One of a pair of gripper jaws turns on an M3 pivot and drives its partner by teeth of module 1.3 and 20° pressure angle, 13 to the full circle, at 16.9 mm between pivots. With the pivot as datum, −x forward and the partner toward −y, the shut jaws meet on y = −8.45 mm. They grip pegs about 30 mm ahead of the pivots, open 90° each, and are driven 7° past shut to squeeze. The driving gear lies under this jaw and is fixed to it by an M3 bolt 11 mm from the pivot, through a spacer ring of 8 mm diameter. At servo stall the bolt brings 15 N, the teeth pass on 9.5 N, and the tip presses with 2.6 N. Pegs are wood or plastic, 10 to 15 mm across. Production is 3,000 a year.

Teeth of module 1.3 are about 2 mm thick at the pitch line, coarse enough to cut in 3 mm plywood by laser together with the finger. A separate gear would add a joint.

Only nine of the thirteen teeth are cut, since 97° of travel uses three and a half pitches; the rest of the circle is left for the finger. Roots are filleted at 0.5 mm. The teeth are thinned for 0.16 mm of backlash in the pair, so that cut edges don't bind.

The finger is 7.6 mm wide at its root, with the bolt hole on its middle, 2.2 mm from each edge. At stall that section sees 2.6 N × 19.6 mm = 51 N mm, about 2 MPa.

About 22 mm ahead of the pivot the finger cranks inward to the meeting line. Five serrations, 1.8 mm in pitch and 0.9 deep, bite on the peg. Each jaw stops 0.05 mm short of the line.

The part in CadQuery (millimetres):

```python
"""Right jaw."""

from math import acos, cos, degrees, hypot, radians, sin, tan
import cadquery as cq

T = 3  # plywood
PLAY = 0.2  # a quarter of it keeps each shut jaw short of the meeting line
M3_HOLE = 3.2
MODULE, TEETH, PRESSURE_ANGLE, BACKLASH = 1.3, 13, 20, 0.16
RIGHT_TEETH = (0.5, 9)
JAW_Y = MODULE * TEETH / 2
DEDENDUM, ROOT_FILLET = 1.25 * MODULE, 0.38 * MODULE
FINGER_INNER, FINGER_OUTER, INNER_KNEE, OUTER_KNEE = -3, 4.6, -21.5, -23.5
JAW_HEEL, SERRATIONS, SERRATION_PITCH, SERRATION_DEPTH = -27, 5, 1.8, 0.9
JAW_PIN = (-11, 0.8)


def polar(radius, angle):
    return radius * cos(radians(angle)), radius * sin(radians(angle))


def tooth(teeth):
    # One tooth along +x; each flank is an arc through three points of the involute
    pitch = MODULE * teeth / 2
    base = pitch * cos(radians(PRESSURE_ANGLE))
    involute = lambda r: degrees(tan(acos(base / r)) - acos(base / r))
    half = lambda r: 90 / teeth - degrees(BACKLASH / 4 / pitch) + involute(pitch) - involute(r)
    upper, lower = ([polar(r, way * half(r)) for r in (base, pitch + MODULE / 4, pitch + MODULE)] for way in (1, -1))
    return (
        cq.Workplane("XY")
        .lineTo(*lower[0])
        .threePointArc(lower[1], lower[2])
        .lineTo(*upper[2])
        .threePointArc(upper[1], upper[0])
        .close()
        .extrude(T)
    )


def sector(lever, teeth, first, count):
    """A gear of so many teeth at the root of the lever. Only count of them are cut, from the angle first on."""
    root, profile = MODULE * teeth / 2 - DEDENDUM, tooth(teeth)
    gear = lever.union(cq.Workplane("XY").circle(root).extrude(T))
    for k in range(count):
        gear = gear.union(profile.rotate((0, 0, 0), (0, 0, 1), first + k * 360 / teeth))
    return (
        gear.edges("|Z")
        .filter(lambda e: abs(hypot(e.Center().x, e.Center().y) - root) < 0.01)
        .fillet(ROOT_FILLET)
    )


def shut_jaw(first_tooth, count):
    """A shut jaw, pointing to -x: a cranked, serrated finger on a gear."""
    face = -JAW_Y + PLAY / 4
    serrations = [(JAW_HEEL - k * SERRATION_PITCH / 2, face + k % 2 * SERRATION_DEPTH) for k in range(2 * SERRATIONS)]
    finger = [(0, FINGER_OUTER), (OUTER_KNEE, FINGER_OUTER), *serrations[::-1], (INNER_KNEE, FINGER_INNER), (0, FINGER_INNER)]
    lever = cq.Workplane("XY").polyline(finger).close().extrude(T)
    return sector(lever, TEETH, -90 - first_tooth * 360 / TEETH, count)


holes = cq.Workplane("XY").pushPoints([(0, 0), JAW_PIN]).circle(M3_HOLE / 2).extrude(T)

result = shut_jaw(*RIGHT_TEETH).cut(holes)
```
